Design the cutting blade of a 127 mm face mill that works mild steel at 28 m/min. Measure from its outer cutting corner. The slot has a smooth wall in the plane of the cutting face, which gives 10° radial and 9° axial rake. The opposite wall closes toward the back at 4° and has 90° serrations of 1.5875 mm pitch and 0.3 mm flat crests, with a groove centred 20.0 mm inward and others at every pitch outward. Once the blade is seated, the smooth wall and the serrations' pitch plane are 7.25 mm apart at the corner's level. The slot's floor is 22.4 mm inward, and its lower end is open.

The blade is pressed in at 10 kN. Cutting puts 1,500 N on the face at the corner, 9.7 mm from the nearest support, and 500 N down the slot. The cut is 3 mm deep. Users sharpen with aluminium-oxide wheels. Yearly need: 4,200.

Aluminium-oxide wheels rule out carbide, so the blade is solid M2, hardened to about 64 HRC. It is sawn from flat bar, milled soft, and ground after hardening. Its edges are drawn finished, but they are ground last, with all blades seated in the cutter: 0.01 mm of thickness shifts a blade 0.14 mm along the 4° taper. So it must be pressed in with 0.5 mm of stock on the end, 0.4 mm on the corner and 0.25 mm on the outer edge.

The back follows the slot's 4° taper: 7.5 mm thick over the crests at the corner, 5.5 mm at the tail, 28 mm below. Eleven grooves run the full length, so cutter and wheel pass straight through. Their crests are flat, which leaves the load to the flanks, and their roots have a 0.15 mm radius. The width of 20 mm stops 2.4 mm short of the slot's floor. Bending at the support is 1,500 × 9.7/(22 × 6.5²/6) = 94 MPa, which M2 carries easily.

A 2.7 mm corner at 45° takes most of the cut. All three edges have 6° of clearance; outer edge and corner get 2° more behind a 1.5 mm land. The end edge falls 1° toward the axis, so that only its outer end wipes the work.

The part in CadQuery (millimetres):

```python
"""Blade."""

from math import cos, radians, sin, sqrt, tan
import cadquery as cq

CUT_D = 127
HEIGHT = 50.8
RADIAL_RAKE = 10
AXIAL_RAKE = 9
BLADE_W = 20
BLADE_T = 7.5  # over the serrations, at the corner
EDGE_L = 28
CORNER = 2.7  # at 45 degrees
DISH = 1  # the end edge falls toward the axis
TAIL_LEAN = 10
CLEARANCE = 6  # behind all three edges, all along them
LAND = 1.5  # primary land behind the outer edge and the corner
SECONDARY = 2  # further clearance behind the land
TAPER = 4  # self-locking; end thrust seats it harder
END_STOCK = 0.5  # on the blank, for grinding in the cutter; the flanks below cut it off
OUTER_STOCK = 0.25
PITCH = 25.4 / 16
CREST_CUT = 0.15
GROOVE_DEPTH = PITCH / 2 - CREST_CUT
ROOT_R = 0.15  # clears the flat crests
GROOVES = 11
CORNER_X = CUT_D / 2 * cos(radians(RADIAL_RAKE))
CORNER_Y = -CUT_D / 2 * sin(radians(RADIAL_RAKE))
# the cutter's frame, seen from the blade
CUTTER = cq.Location((0, 0, 0), (1, 0, 0), AXIAL_RAKE - 90) * cq.Location(
    (-CORNER_X, -CORNER_Y, CORNER * cos(radians(AXIAL_RAKE)) - HEIGHT)
)
BACK = cq.Location((-BLADE_W, 0, BLADE_T), (1, 0, 0), 90 + TAPER)
TAIL_X = sqrt((CUT_D / 2) ** 2 - (CORNER_Y - EDGE_L * sin(radians(AXIAL_RAKE))) ** 2) - CORNER_X
OUTLINE = [(-BLADE_W, -EDGE_L), (TAIL_X, -EDGE_L), (0, 0), (-CORNER, CORNER),
           (-BLADE_W, CORNER - (BLADE_W - CORNER) * tan(radians(DISH)))]


def flank(edge, lean, further=0):
    """The plane that leans in behind an edge of OUTLINE; with further, the steeper one behind its land."""
    start, end = cq.Vector(*OUTLINE[edge]), cq.Vector(*OUTLINE[edge + 1])
    along, back = (end - start).normalized(), cq.Vector(0, 0, 1)
    out = along.cross(back)
    heel = start + back * LAND - out * (LAND * tan(radians(lean)))
    normal = out * cos(radians(lean + further)) + back * sin(radians(lean + further))
    return cq.Plane(heel, along, normal)


def outer_flank(further=0):
    """The frame of the cutting cylinder, swung in about the outer edge; with further, swung on about its land's heel."""
    edge, heel_x = (-TAIL_X, EDGE_L, 0), -LAND * tan(radians(OUTER_LEAN))
    land = cq.Location((0, 0, 0), edge, -CLEARANCE) * CUTTER
    swing = cq.Location((0, 0, 0), edge, -further)
    return cq.Location((heel_x, 0, LAND)) * swing * cq.Location((-heel_x, 0, -LAND)) * land


OUTER_LEAN = RADIAL_RAKE + CLEARANCE
CORNER_LEAN = (RADIAL_RAKE + AXIAL_RAKE) / sqrt(2) + CLEARANCE
END_LEAN = AXIAL_RAKE + CLEARANCE
TAIL, END = flank(0, TAIL_LEAN), flank(3, END_LEAN)
CORNER_FLANKS = [flank(2, CORNER_LEAN), flank(2, CORNER_LEAN, SECONDARY)]
OUTER_FLANKS = [outer_flank(), outer_flank(SECONDARY)]

# blank, with the taper
end_y = CORNER + END_STOCK
blade = (
    cq.Workplane("YZ", origin=(-BLADE_W, 0, 0))
    .polyline([
        (-EDGE_L, 0),
        (end_y, 0),
        (end_y, BLADE_T + end_y * tan(radians(TAPER))),
        (-EDGE_L, BLADE_T - EDGE_L * tan(radians(TAPER))),
    ])
    .close()
    .extrude(BLADE_W + OUTER_STOCK)
)

# serrations
profile = (
    cq.Sketch()
    .polygon([(-GROOVE_DEPTH, 0), (0, -GROOVE_DEPTH), (GROOVE_DEPTH, 0), (-GROOVE_DEPTH, 0)])
    .vertices("<Y")
    .fillet(ROOT_R)
)
groove = cq.Workplane(cq.Plane(BACK)).placeSketch(profile).extrude(HEIGHT, both=True)
for k in range(GROOVES):
    blade = blade.cut(groove.translate(((k + 0.5) * PITCH, 0, 0)))

# flanks
for plane in [TAIL, END, *CORNER_FLANKS]:
    blade = blade.cut(cq.Workplane(plane).rect(4 * HEIGHT, 4 * HEIGHT).extrude(HEIGHT))
for frame in OUTER_FLANKS:
    blade = blade.intersect(
        cq.Workplane(cq.Plane(frame)).circle(CUT_D / 2).extrude(1.5 * HEIGHT, both=True)
    )

result = blade
```
